Design the arm that carries one front motor of a camera quadcopter; the same piece must serve left and right, 6,000 a year. Take the outer M3 clamp bolt as datum, with the motor axis at (140.5, 0) mm. A second M3 bolt passes at (-7.04, 2.36), and the line through both bolts leads into a pocket of 44° included angle, its theoretical apex 19.5 mm from the datum and its tip rounded to 2.5 mm. Clamp plates 6 mm apart grip the root to about 5 mm beyond the datum. The motor pulls up with 20 N, has a case 34 mm across, takes M3 screws on any circle from 16 to 19 mm, and has a 6 mm shaft clip underneath. Motor wires lie along the arm outdoors, so it must not conduct. It breaks in crashes and must be cheap.

A piece that will be broken and replaced should be plain: one flat outline, routed from 6 mm phenolic laminate. With no top or bottom, it turns over for the other side.

Bending sets the width. At the clamp's edge, 20 N × 135 mm on 11.9 × 6 mm gives 38 MPa, against the 50 MPa that I allow. The beam tapers from 12.4 mm at the bolt to about 8 mm, since the moment falls toward the motor. It stays soft: about 12 mm of rise at full thrust, at 8 GPa.

The root bends 18.5° to follow the line of the bolts. It ends in a wedge with 0.1 mm of play in its pocket.

At the motor, four radial slots 3.2 mm wide cover the 16 to 19 mm circles, and a 7 mm hole clears the shaft clip. Two lobes at 45° to the beam reach just past the motor case and guard it there.

The part in CadQuery (millimetres):

```python
"""Front arm. One piece for both sides: it is turned over for the other side of the quadcopter."""

from math import cos, hypot, radians, sin, tan
import cadquery as cq

ARM_T = 6  # arms and spacer come from one sheet
M3_CLEAR = 3.2
STACK_OUTER, STACK_INNER = 30.5, 20  # standard board squares, shared by the arm bolts
ARM_LENGTH = 140.5  # outer bolt to motor
DIAGONAL = 45  # all four roots lie on the diagonals of the board patterns
FRONT_ANGLE = -26.5
FRONT_BEND = -DIAGONAL - FRONT_ANGLE
ROOT_HALF = 6.2
KNEE_R = 8  # between wedge and beam
WAIST = (50, 3.9, 1600)
WEDGE_APEX, WEDGE_ANGLE, WEDGE_R = 2.3, 22, 2.4  # from the stack's middle, half angle, tip
BOLT_RADIUS = hypot(STACK_OUTER, STACK_OUTER) / 2
BOLT_PITCH = BOLT_RADIUS - hypot(STACK_INNER, STACK_INNER) / 2
SHAFT_HOLE = 7
MOTOR_CIRCLES = (16, 19)  # the standard M3 bolt circles of 22 to 28 mm outrunners
PAD_FLARE = [(-20, 4.2, 25), (-6, 14.6, 2)]
LOBE_ANGLE, LOBE_HALF, NOTCH_R = 45, 4.5, 5
LOBE_START, LOBE_END, LOBE_TIP = 2.4, 17, 18.4
LOBE_CORNER_R, LOBE_TIP_R = 1.5, 10


def turned(corners, angle, shift=0):
    """Corners turned about the origin, then moved along x."""
    c, s = cos(radians(angle)), sin(radians(angle))
    return [(x * c - y * s + shift, x * s + y * c, r) for x, y, r in corners]


def with_lower_side(corners):
    return [(x, -y, r) for x, y, r in reversed(corners) if y] + corners


def rounded(corners):
    """A sketch through corners (x, y, radius), counter-clockwise."""
    points = [(x, y) for x, y, _ in corners]
    sketch = cq.Sketch().polygon([*points, points[0]])
    for x, y, radius in corners:
        sketch.reset().vertices(cq.selectors.NearestToPointSelector((x, y, 0))).fillet(radius)
    return sketch.reset()


def arm_outline(bend):
    """Wedge root, waisted beam and motor pad; the root is turned by bend about the outer bolt."""
    apex = WEDGE_APEX - BOLT_RADIUS
    wedge = with_lower_side([(apex, 0, WEDGE_R), (apex + ROOT_HALF / tan(radians(WEDGE_ANGLE)), ROOT_HALF, KNEE_R)])
    knee = ROOT_HALF * tan(radians(bend / 2))
    lobe = [(LOBE_START, LOBE_HALF, NOTCH_R), (LOBE_END, LOBE_HALF, LOBE_CORNER_R), (LOBE_TIP, 0, LOBE_TIP_R), (LOBE_END, -LOBE_HALF, LOBE_CORNER_R)]
    fork = (ARM_LENGTH + LOBE_HALF / sin(radians(LOBE_ANGLE)), 0, NOTCH_R)
    edge = [WAIST, *turned(PAD_FLARE, 0, ARM_LENGTH), *turned(lobe, LOBE_ANGLE, ARM_LENGTH), fork]
    return rounded([(knee, -ROOT_HALF, KNEE_R), *with_lower_side(edge[::-1]), (-knee, ROOT_HALF, KNEE_R), *turned(wedge[::-1], bend)])


def inner_bolt(bend):
    """Where the inner bolt passes through an arm."""
    return turned([(-BOLT_PITCH, 0, 0)], bend)[0][:2]


bend = FRONT_BEND

arm = (
    cq.Workplane("XY")
    .placeSketch(arm_outline(bend))
    .extrude(ARM_T)
    .faces(">Z")
    .workplane(origin=(0, 0, ARM_T))
    .pushPoints([(0, 0), inner_bolt(bend)])
    .hole(M3_CLEAR)
    .pushPoints([(ARM_LENGTH, 0)])
    .hole(SHAFT_HOLE)
)

slots = (
    cq.Workplane("XY", origin=(ARM_LENGTH, 0, 0))
    .polarArray(sum(MOTOR_CIRCLES) / 4, LOBE_ANGLE, 360, 4)
    .slot2D((MOTOR_CIRCLES[1] - MOTOR_CIRCLES[0]) / 2 + M3_CLEAR, M3_CLEAR)
    .extrude(ARM_T)
)

result = arm.cut(slots)
```
